Vacuum at -80 kPa comes up a hollow post at a robot's elbow and has to enter the outer link, which turns round that post by 300 degrees.

With the link's floor as datum:

- Post stem 9.5 mm, with a side hole at height 3 and two O-rings 7 x 1.5 at heights 0 and 6, in grooves with a 7.05 mm root.
- The floor has a 19 mm hole. A nut on the post comes up to 3.5 mm below the datum.
- Room above: 46 mm across, 9 mm high.
- Four M3 x 20 screws on a 33 mm circle pass through the floor into the elbow's hub, 6.5 mm below the datum. They may hold this part too.
- A hose fitting with an M3 thread must point along the link.
- The part is lowered over the O-rings at assembly.

I make it a disc, 42 mm across and 8.5 high, with a spigot of 18.95 mm that drops 3 mm through the floor and centres it. The link's own four screws pass through it, with heads sunk 3 mm, so it needs no fixing of its own and spreads their load on the floor. The screws still reach 8 mm into the hub.

The seal bore is 9.7 mm. That leaves 1.325 mm for a 1.5 mm cord, a squeeze of 12%, which seals without much drag. The spigot carries the bore far enough down to cover the lower O-ring.

At height 3 a 2 mm port meets the bore. The upper O-ring has to pass this edge during assembly, so the bore is relieved there to 10.3 mm with sloping ends. The port's outer end is threaded M3, on a small flat for the fitting. Spigot and bore are turned in one chucking from 6061-T6.

The model, in CadQuery:

```python
"""Elbow swivel."""

import cadquery as cq

CLEAR = {2: 2.4, 2.5: 2.9, 3: 3.4, 4: 4.5, 5: 5.5, 6: 6.6, 8: 9}
COUNTERBORE = {2: 4.2, 2.5: 5, 3: 6, 4: 8, 5: 10, 6: 12, 8: 15}
SINK = {3: 3, 4: 4.5, 5: 5.5, 6: 6.5, 8: 10}  # depth of the counterbore
FLAT_DEPTH = 0.5
OUTER_Z = 372
OUTER_FLOOR_T = 3
OUTER_FLOOR_Z = OUTER_Z + OUTER_FLOOR_T
ELBOW_PCD = 33
ELBOW_STEM_D = 9.5
SWIVEL_D = 42
SWIVEL_T = 8.5
SWIVEL_SPIGOT_D = 19
OUTER_PORT_Z = 378
BARB_HOLE_L = 6
BRANCH_D = 2


def profile(*corners):
    """Half the section of a turned piece, from (diameter, z) corners."""
    return cq.Workplane("XZ").polyline([(d / 2, z) for d, z in corners]).close()


def flat(r, z, height):
    """A milled flat, r from the axis."""
    return cq.Workplane("XY", origin=(r, 0, z)).box(5, 30, height, centered=(False, True, True))


seal, spigot, port, foot = ELBOW_STEM_D + 0.2, SWIVEL_SPIGOT_D - 0.05, OUTER_PORT_Z - OUTER_FLOOR_Z, -OUTER_FLOOR_T
relief = [(seal, port + 2), (seal + 0.6, port + 1.2), (seal + 0.6, port - 1.2), (seal, port - 2)]  # keeps the port's edge off the passing O-ring

swivel = (
    profile((seal, foot + 1), (seal + 1, foot), (spigot - 1, foot), (spigot, foot + 0.5), (spigot, 0), (SWIVEL_D, 0), (SWIVEL_D, SWIVEL_T), (seal, SWIVEL_T),
            *relief)
    .revolve(360, (0, 0, 0), (0, 1, 0))
    .copyWorkplane(cq.Workplane("XY", origin=(0, 0, SWIVEL_T)))
    .polarArray(ELBOW_PCD / 2, 45, 360, 4)
    .cboreHole(CLEAR[3], COUNTERBORE[3], SINK[3], SWIVEL_T)
    .copyWorkplane(cq.Workplane("YZ", origin=(SWIVEL_D / 2, 0, port)))
    .pushPoints([(0, 0)])
    .cboreHole(BRANCH_D, 3, BARB_HOLE_L, SWIVEL_D / 2)
    .cut(flat(SWIVEL_D / 2 - FLAT_DEPTH, SWIVEL_T / 2, SWIVEL_T))
)

result = swivel
```
